A tube runs down the middle of a hollow cylinder rod. At the piston's end, this part centres the tube and seals the room round it from the piston's full face.

From the floor of its seat in the rod:
- Seat: bore 55 mm, 24 mm deep. Below the floor the rod's bore is 50 mm.
- Piston's end wall: 25 mm above the floor, with a 36 mm hole.
- Tube: its neck is 28 mm and passes through, standing 4 mm proud, with a 34 mm shoulder below. The two are welded together before fitting.

Oil at 350 bar acts on one face or the other, changing with each stroke. The part has no fastening of its own in the rod. 150 a year.

The seat and the piston's wall already trap this part, so it can be a plain ring with a seal. At 350 bar the oil pushes it with 35 × π/4 × (55² − 28²) = 62 kN. Toward the floor this lands on a ledge from 50 to 54.9 mm, 404 mm², at 153 MPa. Toward the piston it has over three times that area. S355 is strong enough and welds well to the tube.

It is turned and parted off from bar: 54.9 mm outside, 28.2 mm bore, 24 mm long. That fills the seat's depth and leaves 1 mm to the piston's wall, so screwing the piston home doesn't clamp it.

One groove, 7.6 mm wide with its bottom at 49.4 mm, takes a 3.5 mm O-ring and a PTFE back-up ring on each side. Both are needed, because pressure comes from either face and would push the rubber into the gap.

The model, in CadQuery:

```python
"""Feed head. It is shut in between the piston and the bottom of its seat in the rod."""

import cadquery as cq

FEED_NECK = 28
FEED_HEAD_L = 24
HEAD_SEAT = 55
FEED_PLAY = 0.1
FEED_O = (6, 7.6, 49.4)

bore, d = FEED_NECK + 0.2, HEAD_SEAT - FEED_PLAY

z, width, groove_d = FEED_O
groove = (
    cq.Workplane("XY", origin=(0, 0, z))
    .circle(d / 2 + 1)
    .circle(groove_d / 2)
    .extrude(width)
)

result = (
    cq.Workplane("XY")
    .circle(d / 2)
    .circle(bore / 2)
    .extrude(FEED_HEAD_L)
    .cut(groove)
)
```
